Datum for this one: the brush axis, x toward the motor, heights from the floor. The part is the lid of the gearbox that turns a robot vacuum's side brush. It carries the motor and ties the gearbox to the chassis.

The gear housing's rim is at z 30: an oblong of 14 mm outer radius between x 0 and 42, with bosses for ST2.2 screws at (7, ±13). Chassis bosses for ST2.9 screws end at z 30 at (34, ±18).

The motor stands on top at x 42. It is 24.4 across, with a 6 mm centring boss 1.2 high and M2 threads at y ±8.5. Two 2 mm gear pins at x 14 and 28 reach up to z 31.4; their gears end at z 25.8 and 29.2 and need 0.15 of play. The output shaft's upper journal is 2.5 across and reaches z 32.

The brush can jam with 0.1 N m. Make it for 120,000 a year.

Gear centres and motor seat lie in one piece, so one mould fixes their distances. PC-ABS keeps them stable under a warm motor.

The lid is a 2 mm plate that follows the housing. A cross arm reaches the chassis bosses at (34, ±18). These stand 36 mm apart, so a jam of 0.1 N m puts only about 3 N on each screw, and 2 mm is enough.

A 6.1 mm hole centres the motor by its boss, and two 2.2 mm holes take its screws from below. Posts 4.4 mm across reach down to z 25.95 and 29.35, which gives the gears their play. Their blind holes end at z 31.45, just beyond the pins, and trap them. A plain 2.7 mm hole guides the top of the slow output shaft. Two ears at (7, ±13) close the joint to the housing.

The model, in CadQuery:

```python
"""Side lid."""

import math
import cadquery as cq


def pair(*points):
    """Each point on the left, then on the right."""
    return [(x, side * y) for x, y in points for side in (1, -1)]


WALL = 2
DRAFT = 0.6
CLEAR = 3.2
SMALL_CLEAR = 2.5
GEAR_WIDE = 3
GEAR_STEP = 3.4
GEAR_PIN = 2
END_PLAY = 0.15
FINE_PINION = (0.5, 12)
SIDE_WHEEL = (0.5, 44)


def centres(pinion, wheel):
    return pinion[0] * (pinion[1] + wheel[1]) / 2


SIDE_PITCH = centres(FINE_PINION, SIDE_WHEEL)
SIDE_GEAR_Z = 19.4
SIDE_LID_Z = 30
SIDE_OUTLINE = [(0, 0, 12.2), (3 * SIDE_PITCH, 0, 12.2)]
SIDE_MOUNTS, SIDE_LID_SCREWS = pair((34, 18)), pair((SIDE_PITCH / 2, 13))


def post(at, d, z0, z1, angle=DRAFT):
    high = abs(z1 - z0)
    tip = d / 2 - high * math.tan(math.radians(angle))
    return cq.Workplane(obj=cq.Solid.makeCone(d / 2, tip, high, cq.Vector(*at, z0), cq.Vector(0, 0, z1 - z0)))


def bore(at, d, z0, z1, lead=0.3):
    """A straight seat whose mouth at z0 has a lead-in chamfer."""
    way = math.copysign(lead, z1 - z0)
    return (
        cq.Workplane("XZ", origin=(*at, 0))
        .polyline([(0, z0), (d / 2 + lead, z0), (d / 2, z0 + way), (d / 2, z1), (0, z1)])
        .close()
        .revolve(360, (0, 0, 0), (0, 1, 0))
    )


O = (0, 0)

top, motor = SIDE_LID_Z + WALL, 3 * SIDE_PITCH
ends = [SIDE_GEAR_Z + GEAR_WIDE + k * GEAR_STEP + END_PLAY for k in (1, 2)]
width = 2 * (SIDE_OUTLINE[0][2] + 1.7)
mount_x, mount_y = SIDE_MOUNTS[0]

lid = (
    cq.Workplane("XY", origin=(0, 0, SIDE_LID_Z))
    .pushPoints([(motor / 2, 0)])
    .slot2D(motor + width, width)
    .extrude(WALL)
    .pushPoints([(mount_x, 0)])
    .slot2D(2 * mount_y + 8, 8, 90)
    .extrude(WALL)
    .pushPoints(SIDE_LID_SCREWS)
    .circle(6.4 / 2)
    .extrude(WALL)
)

for k, z in enumerate(ends):
    lid = lid.union(post(((k + 1) * SIDE_PITCH, 0), 4.4, SIDE_LID_Z, z))
for k, z in enumerate(ends):
    lid = lid.cut(bore(((k + 1) * SIDE_PITCH, 0), GEAR_PIN + 0.05, z, top - 0.55, 0.2))
lid = lid.cut(bore(O, 2.7, SIDE_LID_Z, top))

lid = (
    lid.copyWorkplane(cq.Workplane("XY", origin=(0, 0, top)))
    .pushPoints([(motor, 0)])
    .hole(6.1, WALL)
    .pushPoints([(motor, 8.5), (motor, -8.5)])
    .hole(2.2, WALL)
    .pushPoints(SIDE_LID_SCREWS)
    .hole(SMALL_CLEAR, WALL)
    .pushPoints(SIDE_MOUNTS)
    .hole(CLEAR, WALL)
)

result = lid
```
